Three number dials and two pinions run in a clear polycarbonate cup inside a pipette. This part closes the cup for life and also stops the setting wheel at zero. The datum is the cup's rim, on the dials' axis; up is away from the cup.

- Cup bore at the rim: 14.6 mm. The top dial ends 1.1 mm below the rim and must not lift by more than about 0.3.
- The pinions' axle is 1.5 mm across, 8.4 mm behind the axis, and ends 0.7 mm below the rim. It needs support there and room for its length tolerance.
- The upper pinion ends 3.3 mm below the rim and needs 0.4 mm of end play.
- An 8 mm screw passes through, turning and sliding.
- The wheel's flat underside, from 8 to 11.4 mm across, must stop 6.8 mm above the rim, under at most 200 N.
- The surrounding pocket is 18.6 mm round, with a tail 7.2 mm wide that is free to 13 mm behind the axis.
- 50,000 a year.

The cup is polycarbonate and is never opened again, so the cover is moulded in polycarbonate too and welded on.

A 1.5 mm plate follows the pocket: 18.4 mm round, with a 7 mm tail that ends 11.8 behind the axis. Under it a 14.5 mm spigot centres the cover in the cup and reaches 1 mm down, which keeps the dials in place.

A boss on the tail ends 2.9 mm below the rim, and so leaves the pinion its 0.4 mm. The 1.6 mm axle seat in it runs up to the rim's level, 0.7 past the pin's end, so a long pin can't hold the cover off.

A collar rises to 6.8 mm and meets the wheel. It is about 11.3 mm across at the top with a bore of 8.7, so it lies within the wheel's flat and clears the screw. That ring has 41 mm², and 200 N puts 5 MPa on it.

The model, in CadQuery:

```python
"""Counter cover. Its collar stops the thumbwheel at zero."""

import math
import cadquery as cq

DRAFT = math.tan(math.radians(0.6))
PLAY = 0.2  # running fits of moulded pieces, on the diameter
POCKET_D, POCKET_Z, SLOT_W, SLOT_X = 18.2, 38, 6.8, -11.8
WHEEL_Z = 65
SCREW_D = 8
MODULE = 0.6
DIAL_TEETH = 20
PINION_TEETH = 8
AXLE_X = -MODULE * (DIAL_TEETH + PINION_TEETH) / 2
AXLE_L = 18
AXLE_SEAT = 1.6
AXLE_ROOM = 0.7  # past its end, for the length tolerance of ISO 2338
DIAL_H = 5.9
TOOTH_H = 1.2
END_PLAY = 0.4
CUP_FLOOR = 1.2
CUP_BORE = 14.2
CUP_H = 20.2
COVER_H = 1.5
COVER_SPIGOT = 1
DIAL_Z, AXLE_Z = POCKET_Z + CUP_FLOOR, POCKET_Z + 1.5
PINION_Z = DIAL_Z + DIAL_H - 2 * TOOTH_H + END_PLAY


def drafted(d, z0, z1, x=0):
    """A round of diameter d at z0 that narrows toward z1."""
    h = abs(z1 - z0)
    plane = cq.Plane(origin=(x, 0, z0), xDir=(0, 1, 0), normal=(0, 0, z1 - z0))
    cone = cq.Solid.makeCone(d / 2, d / 2 - DRAFT * h, h)
    return cq.Workplane(obj=cone.moved(plane.location))


def keyhole(d, w, x, h):
    """The counter's plan: round for the dials, with a tail for the pinions."""
    tail = cq.Workplane("XY").center(x / 2, 0).rect(-x, w).extrude(h)
    return cq.Workplane("XY").circle(d / 2).extrude(h).union(tail)


top = POCKET_Z + CUP_H
axle = (
    cq.Workplane("XY", origin=(AXLE_X, 0, AXLE_Z + AXLE_ROOM - top))
    .circle(AXLE_SEAT / 2)
    .extrude(AXLE_L)
)
cover = (
    keyhole(POCKET_D + PLAY, SLOT_W + PLAY, SLOT_X, COVER_H)
    .union(drafted(CUP_BORE + 0.3, 0, -COVER_SPIGOT))
    .union(drafted(3.7, 0, PINION_Z + 2 * DIAL_H + END_PLAY - top, AXLE_X))
    .union(drafted(11.4, COVER_H, WHEEL_Z - top))
    .cut(drafted(SCREW_D + 0.7, WHEEL_Z - top, -2))
    .cut(axle)
)

result = cover
```
